Legs for the scoring table, six to a table and 240 a year. Heights are from the floor.

Each leg stands between two 12 mm plates that are welded to its ends. The lower plate's underside is at 170, on a levelling foot; the upper one's top is at 739, under the table's beams. Low rails get welded to the sides at 260. One leg of each table also carries a 9 kg junction box on its outer face, on two M6 screws at 260 and 460, both 50 to one side of the leg's centreline.

A leg takes up to 10 kN down. The scoring bridge also shoves the table with 3 kN as it reverses, shared by all six, and that mustn't shake the cut.

Stiffness matters here, not strength. A 160 mm square tube with a 6 mm wall has 3,600 mm² of steel, so 10 kN is under 3 MPa.

For the shove, each leg gets 500 N. Held at the top and free to tilt on its foot, it bends by 500 x 545³ / (3 x 210,000 x 14.1 million) = 0.01 mm. That won't show in a cut; the levelling foot below will give far more than the leg. The broad section also gives the low rails a flat face to be welded to.

The length is what the plates leave: 739 - 170 - 24 = 545 mm, sawn square from S235.

Two M6 threads in the outer wall take the junction box; 6 mm of wall is one diameter of thread. All six legs are drilled alike, so nobody has to pick out the right one before welding.

CAD program (build123d, mm):

```python
"""Leg, drawn lying along x: its foot end points to +x, the box's face to -y, and the origin is its middle, 454.5 above the floor."""

from build123d import *

WORK_Z = 920
LEG_TUBE = (160, 160, 6)
BED_TUBE = (80, 120, 4)
JOIST_TUBE = (80, 40, 3)
FELT_T = 3
DECK_T = 18
DECK_Z = WORK_Z - FELT_T - DECK_T
JOIST_Z = DECK_Z - JOIST_TUBE[1]
BED_Z = JOIST_Z - BED_TUBE[1]
LEGS_X = (-2810, 0, 2810)
FOOT_Z = 170
LEG_PLATE = 12
BOX_SCREWS = [(-2860, 260), (-2860, 460)]
Y = Vector(0, 1, 0)
Z = Vector(0, 0, 1)
CUT, STANDING = Mode.SUBTRACT, (Align.CENTER, Align.CENTER, Align.MIN)


def at(origin, z=Z, x=None):
    return Location(Plane(origin, x_dir=x, z_dir=z))


def rods(d, starts, along, length, mode=Mode.ADD):
    with Locations(*[at(start, along) for start in starts]):
        Cylinder(d / 2, length, align=STANDING, mode=mode)


def holes(d, mouths, along, depth):
    rods(d, mouths, along, depth, CUT)


def tube(section, length):
    """A hollow section along x, about the origin."""
    w, h, wall = section
    with BuildSketch(Plane.YZ) as outline:
        RectangleRounded(w, h, 2 * wall)
        RectangleRounded(w - 2 * wall, h - 2 * wall, wall, mode=CUT)
    extrude(outline.sketch, amount=length / 2, both=True)


with BuildPart() as piece:
    tube(LEG_TUBE, BED_Z - FOOT_Z - 2 * LEG_PLATE)
    holes(6, [((BED_Z + FOOT_Z) / 2 - z, -80, x - LEGS_X[0]) for x, z in BOX_SCREWS], Y, LEG_TUBE[2])

result = piece.part
```
